A stabiliser leg has two side plates, 12 mm thick, with 156 mm between their inner faces. A 40 mm pin passes through both. In the middle of the pin turns a cylinder's rod eye, 50 mm thick, with a 5 mm bush flange on each side; its two bushes bear centred 13 mm either side of the leg's middle. We need a piece for each side that carries the pin close to the eye instead of out at the plates. The cylinder pushes with up to 153 kN, square to the pin, and the pin's steel yields at about 750 MPa. A cross plate between the sides will be trimmed to back your piece against the thrust. Wet, muddy surroundings. 160 a year.

Carried only by the side plates, the pin would take half the force, 76.5 kN, on an arm of 84 − 13 = 71 mm. That is 864 MPa in a 40 mm pin, well above yield. A plain sleeve inside each plate brings the support inward. If it acts a third of the way along the sleeve, the arm is 33 mm and the stress about 400 MPa.

The length follows from the gap: (156 − 60) / 2 = 48, less 0.5 for the eye to float, so 47.5 mm. The outside is 60 mm, which leaves a 10 mm wall to weld to the side plate and to the cross plate.

It is sawn from S355 tube, which welds readily to the leg. The 40 mm bore is finished in line with the side plates after welding, so both sleeves and both plates share one axis.

CAD program (FreeCAD, mm):

```python
"""Leg pin seat."""

import FreeCAD as App
import Part
from FreeCAD import Vector

LEG_GAP = 156
LEG_BOSS_D = 60
LEG_PIN_D = 40  # all three pins of a leg are as stout as the loaded foot asks
BUSH_FLANGE_T = 5
STOUT_EYE_T = 50


def ring(outside, inside, length):
    return Part.makeCylinder(outside / 2, length).cut(Part.makeCylinder(inside / 2, length))


# welded inside the cheeks, so that a cylinder's pin is carried close to its eye
spacer_length = (LEG_GAP - STOUT_EYE_T) / 2 - BUSH_FLANGE_T - 0.5

result = ring(LEG_BOSS_D, LEG_PIN_D, spacer_length)
Part.show(result)
```
